This part forms the back and sides of the battery and control cabinet on a feed wagon, 600 mm wide and 800 mm high, with about 65 kg in all hanging from it. From the middle of the back, M8 fixings lie 262 mm to each side, at heights -132 and 318 mm. Five M16 cable entries go through the right side, 45 mm from the back, at heights -244 to -76 mm in steps of 42. Three more go through the back at -90, 90 and 150 mm across, height 368, and M40 vents at (260, -322) and (-200, 370). The door's foam seal is 11 mm wide, runs about 284 mm from the middle, has its free face 285.5 mm from the back and needs 2.6 mm of squeeze. Separate plates close top and bottom. IP54, damp barn, 30 a year.

Every joint in the walls is a possible leak, so back, both sides and both seal rims are one sheet of 1.5 mm DC01. It is laser cut, bent six times, welded to the top and bottom plates and powder coated.

The sides run 260 mm forward, turn inward 16 mm and turn forward again. This step puts a narrow edge on the middle of the seal, 288.1 mm from the back, which gives the 2.6 mm squeeze. It also stiffens the opening and leaves room for the door's flanges outside the rim.

The sheet is 797 mm high, so the two closing plates lie over its edges within 800 mm. At top and bottom the rim is cut back where those plates bring their own.

All openings are cut flat: 9 mm for the fixings, 16.5 mm for cable entries and 40.5 mm for vents. The four fixings carry only about 160 N of weight each.

The part in CadQuery (millimetres):

```python
"""Cabinet shell. Back and sides, about the middle of the back; a stepped rim presses into the door's gasket."""

import cadquery as cq

THIN = 1.52
BEND_RADIUS = 2
CLEAR = {8: 9, 16: 16.5, 40: 40.5}
CABINET_RAIL_Z = (420, 870)
CABINET_BOLT_Y = 262
CABINET_W, CABINET_H, CABINET_D, CABINET_Z = 600, 800, 260, 152
CABINET_MID = CABINET_Z + CABINET_H / 2
DOOR_FACE = 295
RIM_STEP = 16
GASKET_T = 8
GASKET_SQUEEZE = 2.6
SEAL_X = DOOR_FACE - THIN - GASKET_T + GASKET_SQUEEZE
GLAND_X, GLAND_Z = 45, (308, 350, 392, 434, 476)
BACK_GLAND_Y = (-90, 90, 150)
BACK_GLAND_Z = 920
BACK_VENTS, BACK_VENT_THREAD = ((260, 230), (-200, 922)), 40  # air in beside the batteries, their gas out under the top
BOTH = (-1, 1)


def mirrored(points):
    """The points, then their mirror images across the x axis in reverse order."""
    return points + [(x, -y) for x, y in points[::-1]]


def upright_at(points):
    """Picks upright edges at the points, on both sides of the cabinet."""
    return lambda e: any(
        abs(e.Center().x - x) < 0.01 and abs(abs(e.Center().y) - y) < 0.01 for x, y in points
    )


def holes(plane, centres, diameter, reach=10):
    """Cutters for holes through what lies within reach of the plane."""
    return plane.pushPoints(centres).circle(diameter / 2).extrude(reach, both=True)


CABINET_BOLTS = [(s * CABINET_BOLT_Y, z) for s in BOTH for z in CABINET_RAIL_Z]

half, rim, high = CABINET_W / 2, CABINET_W / 2 - RIM_STEP, CABINET_H / 2 - THIN
outside = [(SEAL_X, rim), (CABINET_D, rim), (CABINET_D, half), (0, half)]
inside = [
    (SEAL_X, rim - THIN),
    (CABINET_D - THIN, rim - THIN),
    (CABINET_D - THIN, half - THIN),
    (THIN, half - THIN),
]

# Folded sheet: each bend has a tight inner and a wider outer radius
part = (
    cq.Workplane("XY")
    .polyline(mirrored(outside) + mirrored(inside)[::-1])
    .close()
    .extrude(high, both=True)
)
part = part.edges("|Z").filter(upright_at([outside[1], inside[2], inside[3]])).fillet(BEND_RADIUS)
part = part.edges("|Z").filter(upright_at([inside[1], outside[2], outside[3]])).fillet(THIN + BEND_RADIUS)

# The rim stops short of the top and bottom
notch_low, notch_x = CABINET_H / 2 - RIM_STEP, CABINET_D - 5
part = part.cut(
    cq.Workplane("XZ")
    .pushPoints([((notch_x + DOOR_FACE) / 2, s * (notch_low + high) / 2) for s in BOTH])
    .rect(DOOR_FACE - notch_x, high - notch_low)
    .extrude(rim + 3, both=True)
)

back = cq.Workplane("YZ")
left = cq.Workplane("XZ", origin=(0, half, 0))
part = (
    part.cut(holes(back, [(y, z - CABINET_MID) for y, z in CABINET_BOLTS], CLEAR[8]))
    .cut(holes(back, [(y, BACK_GLAND_Z - CABINET_MID) for y in BACK_GLAND_Y], CLEAR[16]))
    .cut(holes(back, [(y, z - CABINET_MID) for y, z in BACK_VENTS], CLEAR[BACK_VENT_THREAD]))
    .cut(holes(left, [(GLAND_X, z - CABINET_MID) for z in GLAND_Z], CLEAR[16]))
)

result = part
```
